To uncouple a tug by hand, somebody pulls a lever back and so tips the drawbar down. Design that lever.

It stands on the flat top of the steel drawbar, 25 wide, on its centre line. That point is the datum. The drawbar tips 10 degrees one way, which carries the lever forward, and 11 the other, which brings it back. A loaded trolley stands behind, so the lever should never lean back by more than 3 degrees. The hand wants the grip's top 480 to 530 above the drawbar.

The bought rubber grip is 108 long, takes in 102 of the bar, and comes for round bars of 16, 20 or 25. Normal pull at the grip is 85 N; allow 300 N for rough use. Needed: 80 a year.

Rough use decides the diameter. 300 N at the middle of the grip, 460 up the bar, makes 138 N m at the foot. A 20 mm round bar sees 138,000 / 785 = 176 MPa there. A 16 mm bar would see 343 MPa, which leaves S355 no reserve, and 25 mm would only add weight. So it is 20 mm bright S355 bar, with the grip pressed on.

The lever leans 9.4 degrees forward at rest. Pulled back through its 11 degrees it ends 1.6 past upright, inside the 3 allowed. Instead of a bend, the foot is sawn at that angle, so it sits flat on the drawbar for an all-round weld.

The bar is 508 long on its axis, which brings the grip's top to 507 above the drawbar. It is zinc plated together with the drawbar after welding.

CAD program (build123d, mm):

```python
"""Lever, drawn with its bar upright: the origin is the datum, z runs up the bar's axis and x points back, towards the trolley.

On the drawbar the bar leans forward by LEVER_LEAN, which lays the slanted foot flat.
"""

import math
from build123d import *

def sin(degrees):
    return math.sin(math.radians(degrees))


def cos(degrees):
    return math.cos(math.radians(degrees))


LEVER_D = 20
LEVER_L = 508
LEVER_LEAN = 9.4


def rod(d, low, high, place=Pos(), mode=Mode.ADD):
    with Locations(place * Pos(0, 0, (low + high) / 2)):
        Cylinder(d / 2, high - low, mode=mode)


with BuildPart() as lever:
    rod(LEVER_D, -5, LEVER_L)
    split(bisect_by=Plane((0, 0, 0), z_dir=(sin(LEVER_LEAN), 0, cos(LEVER_LEAN))))

result = lever.part
```
